Needed: 500 a year of the left wall of a classroom robot car. It carries two wheel motors and joins the body's cross plates. The inside should stay visible.

Datum: ground, midway between axles; (y rearward, z up), mm.
- Motors lie on the inner face. Axles (±64, 33), with a turning boss 11.25 across that enters the wall by 1. M3 bolts at y ±43.4, z 24.25 and 41.75; heads 5.7, 200 N each. A lug 4 high stands 1.2 proud at y ±29.8 to ±33, z 33. Torque 0.078 N m.
- Tabs of 2.8 to 3.2 sheet: 11 long, upright, (-83.5, 32.5); 16 long, rising 14° rearward, (-65.8, 52.4) and (-26.0, 62.3); 17 long, falling 9°, (34.5, 72.6) and (66.6, 67.6).
- Snap-in switch at (0, 54): opening 19.8 x 13, panel 2 to 3 thick.
- A sensor ending at y -90 must not touch walls first.
- Stay within 220 long, 110 high, 10 above ground.

Everything this wall does can be cut through one flat sheet, so it is laser-cut from clear blue acrylic, nominally 3 mm. The switch sets the upper limit: only sheets that gauge 2.8 to 3.0 mm are used.

The lower edge runs 14 mm above the ground. The front comes to a point at y -100, 10 mm ahead of the sensor, and takes the bump. The top edge follows the two slopes and leaves about 3 mm of material over the tab slots. These are 3.3 mm wide and 0.3 mm longer than their tabs; cement fills the play.

Each axle hole is 13 mm, 0.9 mm clear all round the boss. An 11 x 8 mm window lets the lug through, so the motor lies flat. Stalled, a motor loads its bolts with 78 / 17.5 = 4.5 N each, which is 0.5 MPa on the hole's wall. Clamping gives 200 / 17.5 mm² = 11 MPa under the heads.

A slanted slot and two 3 mm holes stay empty.

The model, in CadQuery:

```python
"""Left side plate."""

from math import radians, tan
import cadquery as cq

SIDES = (-1, 1)
SHEET, SHEET_TOLERANCE = 3, 0.2  # each sheet is gauged before it is cut
SLOT_PLAY = SHEET_TOLERANCE + 0.1  # the cement fills what is left
CORNER_R = 0.8
M3_HOLE = 3.2
WHEELBASE = 128
AXLE_Y = WHEELBASE / 2
TYRE_R = 33
AXLE_Z = TYRE_R
HOOD_SLOPE = 14
DECK_SLOPE = 9
SKIRT_Z = 14
CHIN = (-89, SKIRT_Z)
BEAK = (-100.5, 40)
BROW = (-93.5, 50.5)
COWL_Y = -2.5
COWL = (COWL_Y, BROW[1] + (COWL_Y - BROW[0]) * tan(radians(HOOD_SLOPE)))
PEAK = (7, 82)
TAIL_Y = 85
TAIL = (TAIL_Y, PEAK[1] - (TAIL_Y - PEAK[0]) * tan(radians(DECK_SLOPE)))
STERN = (92, 56)
HEEL = (88, SKIRT_Z)
SCREEN_SLOT_AT, SCREEN_SLOT_L, SCREEN_SLOPE = (4.5, 74), 7.5, 43  # left empty
SPARE_HOLES, SPARE_D = ((37, 52.5), (44.5, 52.5)), 3
AXLE_HOLE_D = 13
LUG_WINDOW, LUG_WINDOW_AT = (11, 8), 29
NOSE_Y = -85  # front face
NOSE_TAB_H = 11
EYE_Z = 32.5
HOOD_AT = (-88.5, 48.3)  # upper edge of its front
HOOD_TABS, HOOD_TAB_L = (23, 64), 16
DECK_AT = (9, 78.2)  # upper edge of its front
DECK_TABS, DECK_TAB_L = (26, 58.5), 17
BOLT_X, BOLT_PITCH = 20.6, 17.5
BOLTS = [(BOLT_X, side * BOLT_PITCH / 2) for side in SIDES]
SWITCH_AT = (0, 54)  # (y, z) in the left side, where the tyres guard it and leave room for a hand
SWITCH_CUTOUT = (19.8, 13)


def sloping(edge, slope):
    """Where a plate lies whose upper front edge is at (y, z)."""
    return cq.Workplane("XY", origin=(*edge, 0)).transformed(rotate=(0, 0, slope))


HOOD_PLACE = sloping(HOOD_AT, HOOD_SLOPE)
DECK_PLACE = sloping(DECK_AT, -DECK_SLOPE)


def side_plate():
    """What both sides share, drawn flat: X is the car's y, Y its height."""
    slot = SHEET + SLOT_PLAY
    side = (
        cq.Workplane("XY")
        .polyline([CHIN, HEEL, STERN, TAIL, PEAK, COWL, BROW, BEAK])
        .close()
        .extrude(SHEET)
        .edges("|Z")
        .fillet(CORNER_R)
        .pushPoints([(NOSE_Y + SHEET / 2, EYE_Z)])
        .rect(slot, NOSE_TAB_H + SLOT_PLAY)
        .cutBlind(SHEET)
    )
    for place, tabs, length in ((HOOD_PLACE, HOOD_TABS, HOOD_TAB_L), (DECK_PLACE, DECK_TABS, DECK_TAB_L)):
        middles = [(along, -SHEET / 2) for along in tabs]
        side = side.cut(place.pushPoints(middles).rect(length + SLOT_PLAY, slot).extrude(SHEET))
    screen_slot = (
        cq.Workplane("XY", origin=(*SCREEN_SLOT_AT, 0))
        .transformed(rotate=(0, 0, SCREEN_SLOPE))
        .rect(SCREEN_SLOT_L, SHEET)
        .extrude(SHEET)
    )
    side = side.cut(screen_slot)
    return (
        side.pushPoints([(end * AXLE_Y, AXLE_Z) for end in SIDES])
        .circle(AXLE_HOLE_D / 2)
        .cutBlind(SHEET)
        .pushPoints([(end * (AXLE_Y - x), AXLE_Z + y) for end in SIDES for x, y in BOLTS])
        .circle(M3_HOLE / 2)
        .cutBlind(SHEET)
        .pushPoints([(end * (AXLE_Y - LUG_WINDOW_AT), AXLE_Z) for end in SIDES])
        .rect(*LUG_WINDOW)
        .cutBlind(SHEET)
        .pushPoints(SPARE_HOLES)
        .circle(SPARE_D / 2)
        .cutBlind(SHEET)
    )


plate = (
    side_plate()
    .pushPoints([SWITCH_AT])
    .rect(*SWITCH_CUTOUT)  # for the KCD1 switch
    .cutBlind(SHEET)
)

result = plate
```
